The steel floor plate of a hospital cart carries screws and weld seams round the foot of the body. They need a cover that can be wiped and that comes off sideways while the body stays in place. The datum is the middle of the body, on the plate's top.

- The body is 443 mm long and 249 wide from 42 mm up. Below that, its steel foot is 440 mm long and 236 wide.
- The plate is 690 mm long and, between its castor legs, 420 wide.
- Eight posts with M4 threads stand 30 mm high, at x = ±285, y = ±150 and at x = ±150, y = ±175.
- Side panels overhang from 39 mm up.
- It meets shoes, mops and disinfectant, and is not stepped on.
- 800 a year, if two close the ring.

A closed ring could not come off past the body, so the cover is split along the middle. Each half slides in from its side and rests on four posts. The holes lie evenly about the middle, so one shape serves both sides, turned round.

That suits thermoforming. One tray of ABS, 680 x 410 mm, is formed and cut in two, so a single tool gives both halves. An injection tool of this size would not pay at 800 a year.

The tray is 32 mm high, which leaves 6 mm under the side panels. Its sides lean 5° to leave the tool, and the top edge is rounded by 16 mm, so mops slide off. The wall is 3 mm.

The inner edge is routed 3 mm outside the foot, and the halves stand 1 mm apart. The screw holes are 4.5 mm.

The foot is narrower than the body above it, so the cutout follows the foot and measures 446 x 242 mm. Routed 1.5 mm outside the body's outline, it would be 252 mm wide and leave 8 mm at the sides, with the weld seams along the foot uncovered. At 242 mm the edge reaches 3.5 mm in under the body there, which covers the gap that is left.

The model, in FreeCAD:

```python
"""Plinth cover, the half on the +y side. z = 0 is its rim, 1 mm above the plate's top."""

import math
import FreeCAD as App
import Part
from FreeCAD import Vector

CLEAR = {2.5: 2.7, 3: 3.4, 4: 4.5, 5: 5.5, 6: 6.6, 8: 9}
OUTLINE = ((-190, 160, 20), (242, 160, 20), (242, 635, 90), (412, 700, 14), (415, 772, 62), (283, 844, 50), (54, 844, 60), (-190, 704, 130))
CHEEK_GROW = 4
CHEEK_OUT = 118  # the foot's sides, from the middle
PLINTH = (680, 410, 32)
PLINTH_WALL = 3
PLINTH_SCREWS = ((-285, 150), (285, 150), (-150, 175), (150, 175))
PLINTH_FLARE, PLINTH_ROUND, PLINTH_CORNER = 5, 16, 50
PLINTH_GAP = 3  # all round the foot


def grid(x, y, at=(0, 0)):
    return [(at[0] + i * x / 2, at[1] + k * y / 2) for i, k in ((-1, -1), (1, -1), (1, 1), (-1, 1))]


def rounded_wire(x, y, radius, grow=0, z=0):
    """A rectangle with round corners, grown outward about the same corner centres."""
    r = radius + grow
    arcs = []
    for n, (cx, cy) in enumerate(grid(x - 2 * radius, y - 2 * radius)):
        angles = [math.radians(180 + 90 * n + turn) for turn in (0, 45, 90)]
        arcs.append([Vector(cx + r * math.cos(a), cy + r * math.sin(a), z) for a in angles])
    edges = []
    for arc, after in zip(arcs, arcs[1:] + arcs[:1]):
        edges.append(Part.Arc(*arc).toShape())
        edges.append(Part.LineSegment(arc[2], after[0]).toShape())
    return Part.Wire(edges)


FRONT = OUTLINE[0][0] - CHEEK_GROW
REAR = OUTLINE[1][0] + CHEEK_GROW


def tray(outline, high, flare, edge, wall):
    """The body of a formed cover, open side down; with a wall, the room inside it."""
    top = high - wall
    lean = top * math.tan(math.radians(flare))
    body = Part.makeLoft([rounded_wire(*outline, -wall), rounded_wire(*outline, -wall - lean, top)], True, True)
    return body.makeFillet(edge - wall, [e for e in body.Edges if e.CenterOfMass.z > top - 0.01])


PLINTH_NOTCH = (REAR - FRONT + 2 * PLINTH_GAP, 2 * (CHEEK_OUT + PLINTH_GAP), 4)


def plinth_body(wall=0):
    return tray((*PLINTH[:2], PLINTH_CORNER), PLINTH[2], PLINTH_FLARE, PLINTH_ROUND, wall)


cover = plinth_body().cut(plinth_body(PLINTH_WALL))
cover = cover.cut(Part.makeBox(800, 400, 100, Vector(-400, 0.5 - 400, -10)))
cover = cover.cut(Part.Face(rounded_wire(*PLINTH_NOTCH)).extrude(Vector(0, 0, PLINTH[2])))
for x, y in PLINTH_SCREWS:
    cover = cover.cut(Part.makeCylinder(CLEAR[4] / 2, PLINTH[2] + 2, Vector(x, y, -1)))

result = cover
Part.show(result)
```
